- A strut that props a toy helicopter's tail boom from the right side of its body. Datum: mast axis at ground level; x to the tail, y to the right, z up; mm.
- Lower end: lies on the body's flat side at y 6.7 and is held at x 13.4, z 13.5 by a 1.4 screw along y, with a head 2.7 across. At this height the body ends at x 15.1.
- Upper end: a 1.2 peg points down at x 61, y 3. Its shoulder is at z 29.9, and 1 mm of peg is left for this piece before its end is formed over.
- Load: 0.9 N along the strut in a hard landing, pushing or pulling.
- It is handled roughly and knocked often.
- Yearly need: 200,000.

Between its two fixings the strut is 50 mm long, so buckling decides its thickness. Nylon that has taken up moisture from the air has a modulus near 1,000 N/mm², so a rod of 1.3 mm with both ends hinged would hold only π² × 1,000 × 0.14 / 50² = 0.55 N, less than the load. But the strut has one firm end in each plane: the upper eye, gripped between the peg's shoulder and its formed end, can't tip up or down, and the lower eye, screwed flat to the body, can't swing sideways. That gives 2.05 × 0.55 = 1.1 N, 1.2 times the load. The peg's end must therefore be formed down tight on the eye. Most of the strut is 1.3 to 1.4 mm thick; the lowest quarter is 2 mm, and a short neck above it is 1.1 mm, where the load makes 0.9 MPa. Nylon also bends and returns when it is knocked.

The ends face different ways. The lower eye is 3 mm across and 1 mm thick, cut flat to lie on the body, with a 1.6 mm hole along y. The strut is cleared above it for the screw's head. The upper eye is level, 2.6 mm across and 1 mm thick, to match the peg. Its hole is 1.35 mm, with a 0.15 mm lead-in on top, where the peg enters. With the holes square to each other, the mould needs one slide.

CAD program (CadQuery, mm):

```python
"""Right brace."""

import cadquery as cq

LEAD_IN, FINE_LEAD_IN = 0.3, 0.15  # a bore's mouth opens so far a side; the second where the wall is thin
FRAME_CLEAR = 1.6
HALF_WIDTH = 6.7
FRAME_REAR_X = 15.1
BOSS_D = 3
BRACE_ROOT = (13.4, 13.5)
BRACE_PEG = (61, 3)
BRACE_EYE_D = 2.6
BRACE_EYE_T = 1
BRACE_TOP_Z = 29.4
BRACE_HOLE = 1.35
BRACE_STEPS = [(0.02, 2), (0.25, 2), (0.26, 1.1), (0.31, 1.1), (0.32, 1.4), (0.88, 1.3), (0.89, 1.7), (1, 1.5)]  # share of the length, diameter


def bore(at, d, y0, y1):
    return cq.Workplane("XZ", origin=(at[0], y0, at[1])).circle(d / 2).extrude(y0 - y1)


BRACE_FOOT = cq.Vector(BRACE_ROOT[0], HALF_WIDTH + BRACE_EYE_T / 2, BRACE_ROOT[1])
BRACE_HEAD = cq.Vector(BRACE_PEG[0] - 2.4, BRACE_PEG[1] + 0.1, BRACE_TOP_Z - 0.1)

along = BRACE_HEAD - BRACE_FOOT
length = along.Length
line = cq.Plane(origin=BRACE_FOOT, xDir=along, normal=along.cross(cq.Vector(0, 0, 1)))

brace = (
    cq.Workplane(line)
    .polyline(
        [(BRACE_STEPS[0][0] * length, 0), (length, 0)]
        + [(share * length, d / 2) for share, d in BRACE_STEPS[::-1]]
    )
    .close()
    .revolve(360, (0, 0, 0), (1, 0, 0))
)

frame = cq.Workplane("XY", origin=(FRAME_REAR_X + 1.2 - 5, HALF_WIDTH - 1, BRACE_ROOT[1])).box(10, 2, 10)
brace = (
    brace.cut(frame)  # lies flat on the frame
    .union(bore(BRACE_ROOT, BOSS_D, HALF_WIDTH, HALF_WIDTH + BRACE_EYE_T))
    .cut(bore(BRACE_ROOT, BOSS_D, HALF_WIDTH + BRACE_EYE_T, 10))
    .cut(bore(BRACE_ROOT, FRAME_CLEAR, 0, 10))
)

peg = cq.Workplane("XY", origin=(BRACE_PEG[0], BRACE_PEG[1], BRACE_TOP_Z))
eye = (
    peg.circle(BRACE_EYE_D / 2)
    .extrude(BRACE_EYE_T / 2, both=True)
    .union(peg.center(-1.5, 0).box(3, 1.2, BRACE_EYE_T))
    .cut(peg.circle(BRACE_HOLE / 2).extrude(BRACE_EYE_T, both=True))
)
lead_in = cq.Solid.makeCone(
    BRACE_HOLE / 2 + FINE_LEAD_IN,
    BRACE_HOLE / 2,
    LEAD_IN,
    cq.Vector(BRACE_PEG[0], BRACE_PEG[1], BRACE_TOP_Z + BRACE_EYE_T / 2),
    cq.Vector(0, 0, -1),
)

result = brace.union(eye).cut(cq.Workplane(obj=lead_in))
```
